A silicone seal would jump out of its step in a floating ABS frame; design what keeps it there, for good. Four equal pieces make up the ring, so 120,000 a year.

Measure from the frame's centre, and heights from the glass. The frame's face is at 8.5 and the step's floor at 7.2. The step is open from 91.35 to 94.95 mm out, with a corner radius of 16.45 on the outside. The seal's bead is centred 92.5 mm out with a corner radius of 14, is 1.7 mm wide and stands from 7.2 to 9.0. It wants a room 2.3 mm wide, and 0.25 mm of squeeze. Its lip leaves inward, above 8.5, and must stay free.

The chassis above is at 11, and the frame rises toward it by 1 mm. The place is wet, and the lip's drag tugs at the bead.

The bead needs an outer wall and a lid, so the section is an L. I mould it in ABS, like the frame, so that the two weld ultrasonically without screws in a space this low. The wall's foot has a pointed ridge along its middle, 0.3 mm high and 0.6 mm wide at its base. It is drawn as moulded, from 7.2 down to 6.9, and melts as the foot comes down onto the step's floor: a flat foot would weld weakly and unevenly.

The wall is about 1.25 mm thick and fills the step's outer part, which leaves the 2.3 mm that the bead wants. The lid's underside is at 8.75, 0.25 mm into the bead. It reaches in to 91.95 mm and so covers 1.4 of the bead's 1.7 mm, while the lip stays free.

The lid is 1.1 mm thick and ends at 9.85. With the frame fully raised it comes to 10.85, 0.15 mm under the chassis; a thicker lid would soon touch. Each piece covers one corner and stops 0.2 mm short of the centre lines, so neighbours never meet before they are seated.

The part in build123d (millimetres):

```python
"""Gasket clamp. A quarter of the ring that is welded into the groove over the gasket's bead."""

from build123d import *

ADD, CUT, KEEP = Mode.ADD, Mode.SUBTRACT, Mode.INTERSECT
DRAFT = 1
SIDE = 240
WALL = 2.5
CLOTH_T = 6
GROOVE_AT, GROOVE_R, GROOVE_W, GROOVE_DEEP = 92.5, 14, 2.3, 1.3
BEAD_H = 0.5
CLAMP_T, CLAMP_LAP, BEAD_SQUEEZE = 1.2, 1.7, 0.25  # the clamp is the groove's outer wall and its lid; the bead fills 86 % of that room
RIDGE_H = 0.3  # pointed ridge under the wall's foot, twice as wide as high; it melts in the weld


def level(z):
    return Plane.XY.offset(z)


def slab(xs, ys, z0, z1, mode=ADD, draft=DRAFT, r=0):
    """A rectangular feature that has these limits at z0 and narrows toward z1."""
    with BuildSketch(level(z0)) as outline:
        with Locations((sum(xs) / 2, sum(ys) / 2)):
            size = abs(xs[1] - xs[0]), abs(ys[1] - ys[0])
            RectangleRounded(*size, r) if r else Rectangle(*size)
    return extrude(outline.sketch, z1 - z0, taper=draft, mode=mode)


def square(side, r, z0, z1, mode=ADD, draft=DRAFT):
    return slab((-side / 2, side / 2), (-side / 2, side / 2), z0, z1, mode, draft, r)


def beside_bead(out, z0, z1, mode=ADD):
    """All within a line that runs this far outside the centre line of the gasket's bead."""
    square(2 * (GROOVE_AT + out), GROOVE_R + out, z0, z1, mode)


floor, lid = CLOTH_T + WALL - GROOVE_DEEP, CLOTH_T + WALL + BEAD_H - BEAD_SQUEEZE
top, wall = lid + CLAMP_T - 0.1, GROOVE_W / 2
middle = wall + CLAMP_T / 2  # of the wall's foot
with BuildPart() as clamp:
    beside_bead(wall + CLAMP_T + 0.05, top, floor)
    beside_bead(wall, floor, lid, CUT)
    beside_bead(wall - CLAMP_LAP, lid, top, CUT)
    with BuildSketch(mode=Mode.PRIVATE) as path:
        RectangleRounded(2 * (GROOVE_AT + middle), 2 * (GROOVE_AT + middle), GROOVE_R + middle)
    with BuildSketch(Plane.XZ):
        with Locations((GROOVE_AT + middle, floor)):
            Polygon((0, -RIDGE_H), (RIDGE_H + 0.1, 0.1), (-RIDGE_H - 0.1, 0.1), align=None)  # its root lies 0.1 inside the wall
    sweep(path=path.wire())
    slab((0.2, SIDE), (0.2, SIDE), top, floor - 1, KEEP)

result = clamp.part
```
